A delivery robot charges through two contacts in its front skirt, each of which carries 8 A from a dock's spring fingers and shows through a window 37.5 mm wide and 8.5 mm high. Measured forward from the seats of two screw bosses inside the skirt, 26 mm to each side of the window's middle, the skirt's outer face lies about 15 mm ahead, and the contact must stand 1 to 4 mm proud of it; the bosses are ABS, 6 mm across, face rearward and take 2.9 mm thread-forming screws, one of which also holds the cable's eye. It works indoors, is touched by cleaners with damp cloths, and 4,000 are needed a year.

One bent strip can be contact, spacer and terminal at once. I cut it from 1 mm brass, bend it into a top hat and plate it with nickel against tarnish and wear.

- The crown is 36 by 7 mm, which leaves 0.75 mm all round in the window.
- The hat is 18 mm high over its outer faces. The feet lie with their front faces on the bosses, so the crown stands 17 mm ahead of the seats, about 2 mm proud of the skirt.
- The feet reach 31 mm to each side, with 3.2 mm holes at 26 mm for the screws. They are wider than the window, so the strip goes in from behind and can't be pulled out.
- The section is 6.9 mm², so 8 A makes only 1.2 A/mm².
- The cable's eye is soldered to its foot before the strip goes in. The screw alone won't do for 8 A: the ABS boss creeps under it, and the joint would lose its pressure and grow hot.
- The inner bend radius equals the thickness, which soft brass takes easily.
- Left sharp, the crown's long edges would stand about 2 mm proud of the skirt, where cloths and fingers pass. So the front's two long edges are broken by 0.3 mm before plating, from foot to foot, as the bends stand proud too.

The model, in build123d:

```python
"""Charging strip, drawn crown down: z runs rearward from the crown's face, and the bosses' seats lie at z = 17."""

from build123d import *

CUT = Mode.SUBTRACT
SIDES = (-1, 1)


def paired(points):
    """Each point on both sides."""
    return [(side * x, *rest) for x, *rest in points for side in SIDES]


STRIP_W = 36
STRIP_H = 7
STRIP_FIX = 26


def folded(path, t, r):
    """The section of a bent strip, from the corners of its middle line; r is the inner radius."""
    points = [Vector(*p) for p in path]
    ways = [(b - a).normalized() for a, b in zip(points, points[1:])]
    edges, ends = [], []
    for side in SIDES:
        out = [Vector(-w.Y, w.X) * side * t / 2 for w in ways]
        here = points[0] + out[0]
        ends.append((here, points[-1] + out[-1]))
        for corner, u, v, a, b in zip(points[1:-1], ways, ways[1:], out, out[1:]):
            centre, start, stop = corner + (v - u) * (r + t / 2), corner - u * (r + t / 2) + a, corner + v * (r + t / 2) + b
            edges += [Edge.make_line(here, start), Edge.make_three_point_arc(start, centre + (u - v).normalized() * (start - centre).length, stop)]
            here = stop
        edges.append(Edge.make_line(here, ends[-1][1]))
    return Face(Wire([*edges, *(Edge.make_line(a, b) for a, b in zip(*ends))]))


def hat(span, high, reach, wide, t):
    """A top hat across x: its crown lies on z = 0, its feet end at z = high and x = reach."""
    x, z = (span + t) / 2, high - t / 2
    with BuildPart() as strip:
        with BuildSketch(Plane.XZ):
            add(folded([(-reach, z), (-x, z), (-x, t / 2), (x, t / 2), (x, z), (reach, z)], t, t))
        extrude(amount=wide / 2, both=True)
    return strip.part


STRIP_T, STRIP_HIGH = 1, 18

with BuildPart() as strip:
    add(hat(STRIP_W - 2 * STRIP_T, STRIP_HIGH, STRIP_FIX + 5, STRIP_H, STRIP_T))
    chamfer(strip.edges().filter_by(Axis.X).group_by(Axis.Z)[0], 0.3)  # the crown's long edges; it runs on round the bends to the feet
    with Locations(*paired([(STRIP_FIX, 0, STRIP_HIGH)])):
        Cylinder(1.6, 4 * STRIP_T, mode=CUT)

result = strip.part
```
